The shoulder motor of a welding robot sticks out where spatter lands and where people lean on it. A welded guard covers it; this part is the guard's round wall. The datum is the machined face that the motor is bolted to.

What it must do:
- Clear the motor: 176 mm long, flange corners 86 mm from the axis.
- Let out two plugs, 40 mm wide and in line along the motor, which reach 109 mm from the axis. A hand needs an opening of at least 70 mm there.
- Stand on a 2 mm mounting ring, 182 mm inside and 250 mm outside, that lies on the datum face. The ring is open over 50° at the plugs, so that the guard can slide on over them.
- Carry a flat end disc, 190 mm across and 1.5 mm thick. The whole guard stays within 190 mm of the datum.
- Take the welded edge of a 1.5 mm apron on its outside.

800 a year, exposed to spatter and knocks.

One rolled sheet does this: 1.5 mm DC01, laser cut as a plain rectangle, rolled, and powder coated once the guard is welded. The same thickness as disc and apron makes the welds easy.

The outside is 190 mm, flush with the end disc. Inside, 93.5 mm of radius leaves about 8 mm to the motor's corners, and the lower edge lands fully on the mounting ring.

The roll stops at 310°. The open 50° gives a gap of 79 mm between the inner edges, enough for the plugs and a hand, so no window has to be cut. The flat length is 310° of the middle radius, 94.25 mm, which is 510 mm.

The wall is 180.5 mm long. On its 2 mm ring it holds the end disc 6.5 mm clear of the motor's tail, and the guard ends at 184 mm.

The part in build123d (millimetres):

```python
"""Guard shell. X runs along the motor's axis, which lies at y = 0, z = 95; x = 0 is the edge on the mounting ring, 2 mm out from the datum."""

import math
from typing import NamedTuple
from build123d import *

FLOOR = Location()  # the program's origin
LEAD = 0.5  # lead-in of seats and spigots
REAM_OVER = 0.55  # a reamed hole is drilled so much deeper
PIPE = 13.157  # 1/4 pipe thread of the grease and air ports
PITCH = {3: 0.5, 4: 0.7, 5: 0.8, 6: 1, 8: 1.25, 10: 1.5, 12: 1.75, PIPE: 1.337, 14: 1, 16: 1, 20: 1.5, 24: 1.5, 25: 1.5, 50: 1.5}


def right(y, x=0, z=0):
    return Plane((x, y, z), (1, 0, 0), (0, -1, 0)).location


def polar(radius, angle, x=0, y=0):
    return x + radius * math.cos(math.radians(angle)), y + radius * math.sin(math.radians(angle))


def heading_at(a, p, b):
    """The direction at p of the arc through three points."""
    return ((b - p).normalized() * (p - a).length + (p - a).normalized() * (b - p).length).normalized()


def arcs_meet(a, s, b, t):
    """Where two tangent arcs meet that leave a along s and reach b along t, and their direction there."""
    along, bent = (b - a).dot(s + t), 2 * (1 - s.dot(t))
    reach = (b - a).length ** 2 / (along + math.sqrt(along ** 2 + bent * (b - a).length ** 2))
    return (a + b + (s - t) * reach) / 2, (b - a - (s + t) * reach).normalized()


def flowing(points, inset):
    """Tangent arcs through the points, two between each pair."""
    points = [Vector(p) for p in points]
    after = points[1:] + points[:1]
    ways = [heading_at(a, p, b) for a, p, b in zip(points[-1:] + points, points, after)]
    edges, inward = [], lambda p, way: p + Vector(-way.Y, way.X) * inset
    for a, b, s, t in zip(points, after, ways, ways[1:] + ways[:1]):
        joint, way = arcs_meet(a, s, b, t)
        edges += [Edge.make_tangent_arc(inward(a, s), s, inward(joint, way)), Edge.make_tangent_arc(inward(joint, way), way, inward(b, t))]
    return edges


def taut(circles, inset):
    """Arcs and tangents round the circles; a negative radius makes a hollow."""
    centres, radii = [Vector(u, v) for u, v, _ in circles], [r - inset for _, _, r in circles]
    if len(circles) == 1:
        return [Edge.make_circle(radii[0], Plane(centres[0]))]
    edges, pairs = [], list(zip(centres, radii, centres[1:] + centres[:1], radii[1:] + radii[:1]))
    normals = [math.degrees(math.atan2((b - a).Y, (b - a).X) - math.acos((r - s) / (b - a).length)) for a, r, b, s in pairs]
    for (a, r, b, s), come, go in zip(pairs, normals[-1:] + normals, normals):
        sweep = (go - come) % 360 - (360 if r < 0 else 0)
        arc = [a + Vector(*polar(r, come + sweep * f)) for f in (0, 0.5, 1)]
        edges += [Edge.make_three_point_arc(*arc), Edge.make_line(arc[2], b + Vector(*polar(s, go)))]
    return edges


def outline(shape, inset=0.0):
    """A face, drawn anticlockwise through points (u, v) or round circles (u, v, radius)."""
    return Face(Wire((flowing if len(shape[0]) == 2 else taut)(shape, inset)))


def polygon(points, at=FLOOR):
    return Face(Wire.make_polygon(points)).moved(at)


def section(steps):
    """The half section of a round piece, from (diameter, z), to revolve about Z."""
    return Face(Wire.make_polygon([(d / 2, 0, z) for d, z in steps]))


def round_body(at, steps):
    """A solid of revolution on a face, from its (diameter, z) steps."""
    return Solid.revolve(section([(0, steps[0][1]), *[s for s in steps if s[0]], (0, steps[-1][1])]), 360, Axis.Z).moved(at)


class Seat(NamedTuple):
    """A round seat or spot face, cut down to the floor `at`; `fit` seats are finished to H7 and get a lead-in at their mouth."""
    name: str
    at: Location
    d: float
    height: float
    fit: bool = False

    def solids(self):
        mouth = [(self.d, self.height - LEAD), (self.d + 2 * LEAD, self.height)] if self.fit else [(self.d, self.height)]
        return [round_body(self.at, [(self.d, 0), *mouth])]


class Flat(NamedTuple):
    """A face milled down to `at`, inside an outline."""
    name: str
    at: Location
    shape: list
    height: float

    def solids(self):
        return [Solid.extrude(outline(self.shape), (0, 0, self.height)).moved(self.at)]


class Holes(NamedTuple):
    """Holes that are drilled, tapped or reamed to a depth below each of their places."""
    name: str
    places: list
    d: float
    depth: float
    kind: str = "drill"
    point: float = 140

    def drill(self):
        """Size and depth of the drilling."""
        if self.kind == "tap":
            return round(round((self.d - PITCH[self.d]) * 20) / 20, 2), self.depth + 2 * PITCH[self.d]
        return (self.d - 0.2, self.depth + REAM_OVER) if self.kind == "ream" else (self.d, self.depth)

    def solids(self):
        d, depth = self.drill()
        steps = [(0, -depth - d / 2 * math.tan(math.radians(90 - self.point / 2))), (d, -depth), *([(d, -self.depth), (self.d, -self.depth)] if d != self.d else []), (self.d, 0)]
        return [round_body(at, steps) for at in self.places]


def machine(cuts):
    """Takes the features off the part that is being built."""
    for flat in [cut for cut in cuts if isinstance(cut, Flat)]:
        add(flat.solids(), mode=Mode.SUBTRACT)
    for kind in (Seat, Holes):
        if tools := [solid for cut in cuts if isinstance(cut, kind) for solid in cut.solids()]:
            add(tools, mode=Mode.SUBTRACT)


RING_WIDTH = 108
GUARD_D = 190
GUARD_END = 292
GUARD_T = 1.5
GUARD_FLANGE_T = 2
GUARD_GAP = 50


class Fold(NamedTuple):
    """One bend or roll toward +Z, which begins at y = `at` and spans x = `start` to `end`."""
    at: float
    start: float
    end: float
    angle: float
    radius: float
    t: float

    def k(self):
        return 0.38 if self.radius <= self.t else 0.43 if self.radius <= 3 * self.t else 0.5

    def allowance(self):
        return math.radians(self.angle) * (self.radius + self.k() * self.t)


def plate(flat, t, cuts=()):
    with BuildPart() as piece:
        extrude(flat, t, dir=(0, 0, 1))
        machine(cuts)
    return piece.part


GUARD_LENGTH = GUARD_END - GUARD_T - RING_WIDTH - GUARD_FLANGE_T
GUARD_ROLL = Fold(0, 0, GUARD_LENGTH, 360 - GUARD_GAP, GUARD_D / 2 - GUARD_T, GUARD_T)


def guard_shell_flat():
    return polygon([(0, 0), (GUARD_LENGTH, 0), (GUARD_LENGTH, GUARD_ROLL.allowance()), (0, GUARD_ROLL.allowance())])


flat = guard_shell_flat()
fold = GUARD_ROLL

hinge = Axis((0, fold.at, fold.radius + fold.t), (1, 0, 0))
with BuildPart() as piece:
    revolve(polygon([(fold.start, 0), (fold.end, 0), (fold.end, fold.t), (fold.start, fold.t)], right(fold.at)), hinge, fold.angle)
    if flat.bounding_box().min.Y < fold.at - 1:
        add(plate(flat.split(Plane.XZ.offset(-fold.at)), fold.t))
    if flat.bounding_box().max.Y > fold.at + fold.allowance() + 1:
        flange = plate(flat.split(Plane.XZ.offset(-fold.at - fold.allowance()), Keep.BOTTOM), fold.t)
        add(flange.moved(Pos(0, -fold.allowance())).rotate(hinge, fold.angle))

result = piece.part
```
